A curved steel hood has three openings on its left that let air to an engine. This guard goes behind all three.
- The hood's inner face is a cylinder of 748 mm radius; the guard lies against it and is never taken off.
- Opening corners, in mm (forward of the crown along the outer skin, left of the middle): (383,125) (335,151) (314,207) (362,181); (277,153) (215,194) (189,265) (251,224); (159,194) (87,246) (59,332) (131,280).
- Hold back stalks and clippings over 5 mm.
- Leave at least 45 % of each opening free for air.
- It sees rain, dust, vibration and an occasional hand pressing on it.
- 300 a year are needed.

One strip behind all three openings is a single piece to place and weld, where separate guards would be three. It is 1 mm S235, laser cut and rolled to 748 mm outside radius so that it lies against the skin.

The holes are 4 mm square at 5.5 mm pitch. They stop anything over 5 mm thick and leave 16 / 30.25 = 53 % of the mesh open, with 1.5 mm bars between them. The skin covers part of the holes along an opening's edges, so about 50 % of each opening is free.

Holes are cut only where the hood is open. The rest stays plain, which gives solid metal for the spot welds and saves cutting time. The strip runs 10 mm past the outermost corners along the hood and 12 mm past them across it, so it measures about 344 × 231 mm.

The part in CadQuery (millimetres):

```python
"""Left vent mesh. The crown of the hood's outer skin lies at x = 400, z = 520, and its middle at y = 0; forward is -x, left is -y."""

import math
import cadquery as cq

SHEET = 2


def polar(centre, radius, degrees):
    return centre[0] + radius * math.cos(math.radians(degrees)), centre[1] + radius * math.sin(math.radians(degrees))


HOOD_R = 750
HOOD_CENTRE = (400, -230)
HOOD_VENTS = (((383, 125), (335, 151), (314, 207), (362, 181)),  # along the hood from its crown, and across
              ((277, 153), (215, 194), (189, 265), (251, 224)),
              ((159, 194), (87, 246), (59, 332), (131, 280)))
MESH_T, MESH_HOLE, MESH_PITCH = 1, 4, 5.5


def arc_strip(plane, centre, outer, gauge, start, end):
    """The section of a rolled sheet between two angles."""
    outside, inside = [[polar(centre, r, start + (end - start) * k / 2) for k in range(3)] for r in (outer, outer - gauge)]
    return (
        plane.moveTo(*outside[0])
        .threePointArc(outside[1], outside[2])
        .lineTo(*inside[2])
        .threePointArc(inside[1], inside[0])
        .close()
    )


def on_hood(along, across, radius=HOOD_R):
    """The plane that touches the hood at that distance before its crown; its x runs toward the nose."""
    a = along / HOOD_R
    return cq.Plane(
        origin=(HOOD_CENTRE[0] - radius * math.sin(a), across, HOOD_CENTRE[1] + radius * math.cos(a)),
        xDir=(-math.cos(a), 0, -math.sin(a)),
        normal=(-math.sin(a), 0, math.cos(a)),
    )


side = -1

radius, (first, last) = HOOD_R - SHEET, (HOOD_VENTS[0][0][0] + 10, HOOD_VENTS[-1][2][0] - 10)
near, far = HOOD_VENTS[0][0][1] - 12, HOOD_VENTS[-1][2][1] + 12
hole = cq.Workplane("XY").box(MESH_HOLE, MESH_HOLE, 4 * MESH_T).val()
holes = []
for vent in HOOD_VENTS:
    for i in range(round(vent[2][0] / MESH_PITCH), round(vent[0][0] / MESH_PITCH) + 1):
        for j in range(round(vent[0][1] / MESH_PITCH), round(vent[2][1] / MESH_PITCH) + 1):
            if all((b[0] - a[0]) * (j * MESH_PITCH - a[1]) <= (b[1] - a[1]) * (i * MESH_PITCH - a[0]) for a, b in zip(vent, vent[1:] + vent[:1])):
                holes.append(hole.moved(on_hood(i * MESH_PITCH, side * j * MESH_PITCH, radius).location))

mesh = arc_strip(
    cq.Workplane("XZ", origin=(0, side * near, 0)),
    HOOD_CENTRE, radius, MESH_T, *(90 + math.degrees(along / HOOD_R) for along in (last, first))
).extrude(-side * (far - near))

result = mesh.cut(cq.Compound.makeCompound(holes))
```
